Medicine totes ride on two levels in a robot's cabinet; this part is the upper level. Datum: the cabinet's centreline and the drive axle, y toward the door.

- Load: 8 kg, in a tote of 300 × 200 mm that must not slide off in a sudden stop.
- It rests on four plastic blocks bonded to the side walls. Their screw holes, for 2.9 mm tapping screws, are at x = ±171.4, y = −134.5 and 119.5.
- The formed walls can put each block up to 4 mm out across the cabinet.
- Usable depth runs from y = −194 to 165; within it, the inside width is about 368 mm where it is narrowest.
- Wiped with disinfectant. One per robot.

Eight kilograms across 343 mm between the supports is a matter of sag more than strength. A flat 1.5 mm aluminium sheet, 340 mm deep, would sink about 6 mm. I turn up a 15 mm lip along the front and rear edges. As one beam the section then has some thirty times the stiffness, and along the lips the sag falls to a few tenths. Between them the sheet is still flat, and carries its load to the lips over 337 mm: as a strip 364 mm wide, its middle sinks about 5.5 mm under an even load, less what the blocks take at the sides. At some 25 MPa it springs back, and a tote with a stiff floor stands on its ends, close to the lips.

The same lips keep the tote from sliding off. They stand 337 mm apart inside, so a 300 mm tote fits lengthwise.

The sheet is 364 mm wide and leaves a few millimetres at each wall. The blocks' errors go into four slots, 11 × 5.5 mm, that run across the cabinet. Around a 2.9 mm screw this gives 4 mm each way, and large washers bridge the slots.

Aluminium 5052 bends well at a radius of one thickness, and anodising lets it be wiped. Laser and press brake are all it needs.

CAD program (CadQuery, mm):

```python
"""Shelf."""

import math
import cadquery as cq

BOX_WALL = 3.8
SIDES = (-1, 1)
BOX_HALF = 196
BOX_SIDE_DRAFT = 1.7
BOX_SEAM_Y = -5
SHELF_HALF, SHELF_YS, SHELF_T, SHELF_LIP = 182, (-190, 150), 1.5, 15
SHELF_BLOCK_HOLE = 17
SHELF_BLOCK_YS = (-135, 120)
SHELF_SLOT = (11, 5.5)


def shelf_screws():
    points = []
    for y in SHELF_BLOCK_YS:
        draft = math.radians(math.copysign(BOX_SIDE_DRAFT, y - BOX_SEAM_Y))
        wall = BOX_HALF - BOX_WALL - (y - BOX_SEAM_Y) * math.tan(draft)
        for s in SIDES:
            points.append((s * (wall - SHELF_BLOCK_HOLE * math.cos(draft)), y - SHELF_BLOCK_HOLE * math.sin(draft)))
    return points


front, rear = SHELF_YS

# the section of a bent sheet: the inner radius is one thickness
shelf = (
    cq.Workplane("YZ", origin=(-SHELF_HALF, 0, 0))
    .moveTo(front, SHELF_LIP)
    .lineTo(front, 2 * SHELF_T)
    .tangentArcPoint((front + 2 * SHELF_T, 0), relative=False)
    .lineTo(rear - 2 * SHELF_T, 0)
    .tangentArcPoint((rear, 2 * SHELF_T), relative=False)
    .lineTo(rear, SHELF_LIP)
    .lineTo(rear - SHELF_T, SHELF_LIP)
    .lineTo(rear - SHELF_T, 2 * SHELF_T)
    .tangentArcPoint((rear - 2 * SHELF_T, SHELF_T), relative=False)
    .lineTo(front + 2 * SHELF_T, SHELF_T)
    .tangentArcPoint((front + SHELF_T, 2 * SHELF_T), relative=False)
    .lineTo(front + SHELF_T, SHELF_LIP)
    .close()
    .extrude(2 * SHELF_HALF)
)

slots = cq.Workplane("XY").pushPoints(shelf_screws()).slot2D(*SHELF_SLOT).extrude(SHELF_T)

result = shelf.cut(slots)
```
